This is the negative electrode under a gel in a blotting cassette. It lies on the floor of a plastic tray and carries its current out below, to two spring contacts.

Requirements, in mm (x from the centre, y toward the tray's closed end, z up from the floor):
- Cover a gel that spans x ±40 and y 25.2 to 97.2.
- Floor flat within x ±43.4 and up to y 102.7, with R7.2 corners.
- Plastic posts 2 wide at x ±9.25 and ±27.75, from y 101.2 on, to be formed over the edge.
- Ways out past a rib, between x 35.6 and 42.5 on each side, then down through slots 6.4 wide at x ±39, each with a soft seal in it.
- There it is clamped against a face at y 16.4 by M3 screws at z -9.5.
- 0.26 A, 30 V; buffer with 20% methanol.
- 6,000 a year.

As the negative pole the plate is not eaten away by the current, so stainless steel 316 is enough and needs no noble skin. It is blanked from 0.6 mm sheet, and both arms are bent in one stroke.

The sheet measures 86.6 x 81.4 mm, which covers the gel and stays 0.1 mm inside the flat part of the floor. Four notches, 2.6 mm wide and 1.9 mm deep, take the posts. Heads formed on these can grip the sheet on both sides of each notch.

Each arm is 6 mm wide, which passes the slot with 0.2 mm a side. It turns down with a 0.8 mm inside radius, more than one thickness. A 3.4 mm hole clears the M3 screw and leaves 1.3 mm of metal on either side. The arm's section of 3.6 mm² adds only a few milliohms. Its lower corners are rounded to 1.5 mm, so that it enters the slot without cutting the seal there.

The part in FreeCAD (millimetres):

```python
"""Cathode plate. Its arms pass down through the soft seals in the tray's floor."""

import FreeCAD as App
import Part
from FreeCAD import Vector

HALF, END, CORNER = 52.2, 111.5, 16  # the cassette's outline, from which the plate's is inset
RIM = 28
WALL = 2.4
ROOT_R = WALL / 2  # in the corners between walls
PITCH = 18.5
END_RIBS = [k * PITCH for k in (-1.5, -0.5, 0.5, 1.5)]
STOP_Y, STOP_W = 20.2, 1.6  # ribs that end the blot area
M3_CLEAR = 3.4
TRAY_IN = 5.1
TRAY_WALL = 2.5
BLOT_L = 80
BLOT_Y = STOP_Y + STOP_W / 2 + 0.2
SCREW_X = 39
SCREW_Z = 18.5
CLAMP_Y = 16.4
SHEET = 0.6
CATHODE_BEND = 0.8
CATHODE_IN = TRAY_IN + TRAY_WALL + ROOT_R + 0.1  # the plate lies flat, inside the radius at the wall's root
CATHODE_HALF, CATHODE_END, CATHODE_R = HALF - CATHODE_IN, END - CATHODE_IN, CORNER - CATHODE_IN
ARM_W = 6
TAIL = 3.5
EYE_R = 1.5
SHEET_R = 0.5
NOTCH_W = 2.6
NOTCH_Y = BLOT_Y + BLOT_L - 0.5


def span(x0, x1, y0, y1):
    return Part.makeBox(x1 - x0, y1 - y0, SHEET, Vector(x0, y0, 0))


def upright(shape):
    return [e for e in shape.Edges if e.BoundBox.ZLength > SHEET / 2]


def outline(front, half, end, corner):
    """The plate's plan, round at the closed end."""
    plan = span(-half, half, front, end)
    return plan.makeFillet(corner, [e for e in upright(plan) if e.CenterOfMass.y > end - 1])


def pair(shape):
    return [shape, shape.mirror(Vector(0, 0, 0), Vector(1, 0, 0))]


def elbow(x0, x1, y, radius):
    """An arm's bend: from a plate on z = 0, down to a leg whose front face is at y."""
    start = y + SHEET + radius
    corners = [Vector(x, start, z) for x, z in ((x0, 0), (x1, 0), (x1, SHEET), (x0, SHEET))]
    section = Part.Face(Part.makePolygon(corners + corners[:1]))
    return section.revolve(Vector(0, start, -radius), Vector(1, 0, 0), 90)


def electrode(plan, leg, arm, y, radius):
    """A plate on z = 0 whose two arms bend down into legs at y."""
    flat = plan.multiFuse(pair(span(*arm, y + SHEET + radius, BLOT_Y))).removeSplitter()
    corners = []
    for e in upright(flat):
        c = e.CenterOfMass
        if BLOT_Y - 1 < c.y < BLOT_Y + 1 or c.y > NOTCH_Y - 1 and abs(c.x) < END_RIBS[-1] + NOTCH_W:
            corners.append(e)
    flat = flat.makeFillet(SHEET_R, corners)
    return flat.multiFuse(pair(elbow(*arm, y, radius)) + pair(leg)).removeSplitter()


arm = (SCREW_X - ARM_W / 2, SCREW_X + ARM_W / 2)
plan = outline(BLOT_Y, CATHODE_HALF, CATHODE_END, CATHODE_R)
for x in END_RIBS:
    plan = plan.cut(span(x - NOTCH_W / 2, x + NOTCH_W / 2, NOTCH_Y, END))

foot = SCREW_Z - RIM - TAIL
leg = Part.makeBox(ARM_W, SHEET, -CATHODE_BEND - foot, Vector(arm[0], CLAMP_Y, foot))
leg = leg.makeFillet(EYE_R, [e for e in leg.Edges
                             if e.CenterOfMass.z < foot + 0.01 and e.BoundBox.YLength > SHEET / 2])
leg = leg.cut(Part.makeCylinder(M3_CLEAR / 2, SHEET + 2, Vector(SCREW_X, CLAMP_Y - 1, SCREW_Z - RIM), Vector(0, 1, 0)))

result = electrode(plan, leg, arm, CLAMP_Y, CATHODE_BEND)
Part.show(result)
```
